Design the wheel that brings 1.97 N·m at stall into the last pinion of a small servo's gear train. It is driven at 4.6:1 by a 10-tooth, module 0.4 pinion with a shift of +0.45, 11.25 mm away and 3.3 mm long, and it sits against a shoulder on an 18-tooth, module 0.5 pinion (shift +0.2) whose teeth are turned down to 9.42 mm for 3 mm beyond that shoulder. A shaft of 6.7 mm diameter turns 13 mm from the wheel's axis at the same level. The train is greased, backlash matters, and the yearly number is 5,000.

A 4.6:1 ratio from 10 teeth gives 46. Standard centres would be 0.4 × 56 / 2 = 11.2 mm, so a shift of −0.325 brings the pair to 11.25 mm. The tips then reach a radius of 9.47 mm and pass the neighbouring shaft with 0.18 mm to spare.

The teeth carry 1.97 / 0.0092 = 214 N. That calls for the full 3 mm of thickness that the seat offers, and for case-hardened 16MnCr5. The blank is turned, broached and hobbed, and its faces are ground after hardening.

The hole repeats the form of the mating pinion's shortened teeth, between 8.3 and 9.4 mm, so the flanks carry the torque and the press only holds the wheel in place. A small lead-in starts the teeth squarely.

All the mesh's backlash is taken here, by making each tooth 0.022 mm thinner.

The model, in CadQuery:

```python
"""Third wheel."""

import math
import cadquery as cq

EDGE = 0.2


class Gear:
    def __init__(self, module, teeth, shift, thinned=0):
        self.module = module
        self.teeth = teeth
        self.shift = shift
        self.thinned = thinned


PRESSURE_ANGLE = 20
WHEEL_3 = Gear(0.4, 46, -0.325, 0.022)
PINION_3 = Gear(0.5, 18, 0.2)
PRESS = 0.02
BREAK = 0.1  # chamfer on the teeth's tips


class Compound_gear:
    def __init__(self, wheel, pinion, wheel_face, spigot, pilot, seat):
        self.wheel = wheel
        self.pinion = pinion
        self.wheel_face = wheel_face
        self.spigot = spigot
        self.pilot = pilot
        self.seat = seat


THIRD = Compound_gear(WHEEL_3, PINION_3, 3, 9.4, 8.3, 3)


def tip_r(gear):
    return gear.module * (gear.teeth / 2 + 1 + gear.shift)


def root_r(gear):
    return tip_r(gear) - 2.25 * gear.module


def half_tooth(gear, r):
    """Half the angle that an involute tooth takes at radius r."""
    pressure, pitch_r = math.radians(PRESSURE_ANGLE), gear.module * gear.teeth / 2
    roll = math.acos(min(pitch_r * math.cos(pressure) / r, 1))
    thick = gear.module * (math.pi / 2 + 2 * gear.shift * math.tan(pressure)) - gear.thinned
    return thick / 2 / pitch_r + math.tan(pressure) - pressure - math.tan(roll) + roll


def polar(r, angle):
    return (r * math.cos(angle), r * math.sin(angle))


def teeth(gear):
    """A gear's outline, with one tooth on +X."""
    root, tip, step = root_r(gear), tip_r(gear), 2 * math.pi / gear.teeth
    base = gear.module * gear.teeth / 2 * math.cos(math.radians(PRESSURE_ANGLE))
    foot_angle = half_tooth(gear, base)
    plan = cq.Workplane("XY").moveTo(*polar(root, -foot_angle))
    for k in range(gear.teeth):
        rise, fall = (
            [polar(r, k * step + side * half_tooth(gear, r)) for r in (base, (base + tip) / 2, tip)]
            for side in (-1, 1)
        )
        if k > 0:
            plan = plan.lineTo(*polar(root, k * step - foot_angle))
        plan = (
            plan.lineTo(*rise[0])
            .threePointArc(rise[1], rise[2])
            .lineTo(*fall[2])
            .threePointArc(fall[1], fall[0])
            .lineTo(*polar(root, k * step + foot_angle))
        )
    return plan.close()


def broach_points(pair_of):
    """The wheel's hole: the form of the pinion's shortened teeth, tight on their flanks and tips."""
    gear, inner, outer = pair_of.pinion, pair_of.pilot / 2, pair_of.spigot / 2
    flank = [(r, half_tooth(gear, r) - PRESS / 4 / r) for r in (inner, (inner + outer) / 2, outer)]
    tooth = [(r, -a) for r, a in flank] + flank[::-1]
    return [polar(r, a + 2 * math.pi * k / gear.teeth) for k in range(gear.teeth) for r, a in tooth]


def toothed_hole(pair_of):
    """The broached hole of a wheel, with a lead-in on its teeth."""
    depth = BREAK + EDGE
    lead_in = cq.Solid.makeCone(
        pair_of.pilot / 2 - BREAK, pair_of.pilot / 2 + EDGE, depth, pnt=cq.Vector(0, 0, -depth)
    )
    return (
        cq.Workplane("XY")
        .polyline(broach_points(pair_of))
        .close()
        .extrude(-pair_of.seat)
        .union(cq.Workplane(obj=lead_in))
    )


pair_of = THIRD

tip, back = tip_r(pair_of.wheel), -pair_of.wheel_face

# the tips' chamfer runs on past the teeth
blank = (
    cq.Workplane("XZ")
    .polyline([(0, 0), (tip - BREAK, 0), (tip + 1, -BREAK - 1), (tip + 1, back), (0, back)])
    .close()
    .revolve(360, (0, 0, 0), (0, 1, 0))
)

result = teeth(pair_of.wheel).extrude(back).intersect(blank).cut(toothed_hole(pair_of))
```
